- A trim ring for the wrist of a prosthetic arm. It covers the step between the forearm socket and the coupling that the hand clicks into.
- Datum: the coupling's upper rim, on its axis.
- Inside: the coupling's aluminium body, 50 mm in diameter.
- Below: the socket's end face, 5.7 mm under the datum and 55 mm in diameter.
- Above: the hand, 50 mm across at its wrist, turns by hand with 0.3 mm between the coupling's rim and its own. Nothing may rise above the datum.
- Loads: knocks and sleeves only.
- Sweat, rain, cleaning wipes.
- 400 a year, in white.

The ring carries no load, so it only has to fit, look clean and stay put. It is turned from white ABS tube: a plain round part at 400 a year needs no mould, and the colour goes right through, so scratches do not show.

The bore is 50.1 mm, which slides over the 50 mm body and leaves a thin gap for adhesive. The length is 5.7 mm, so the ring sits on the socket and ends level with the coupling's rim, clear of the turning hand.

Outside it tapers from 54.8 mm at the socket to 52.8 mm near the top. That leads the eye and a sleeve from the wide socket toward the narrower wrist. The lower edge is drawn 0.1 mm inside the socket's edge all round. On the 50 mm body the ring can sit 0.05 mm off centre and the socket, bored 50.2 mm, 0.1 mm, so the edge could still stand 0.05 mm proud on one side: line the ring up with the socket's edge before the adhesive sets. A 0.4 mm chamfer breaks the upper edge.

The model, in CadQuery:

```python
"""Wrist ring. z points up toward the hand; the datum, the coupling's upper rim, lies at z = -3."""

import cadquery as cq

WRIST_D = 50
RING = [(26.4, -3), (27.4, -8.7)]

RING_PROFILE = [
    (WRIST_D / 2 + 0.05, RING[1][1]),
    RING[1],
    (RING[0][0], RING[0][1] - 0.4),
    (RING[0][0] - 0.4, RING[0][1]),
    (WRIST_D / 2 + 0.05, RING[0][1]),
]

result = cq.Workplane("XZ").polyline(RING_PROFILE).close().revolve(360, (0, 0), (0, 1))
```
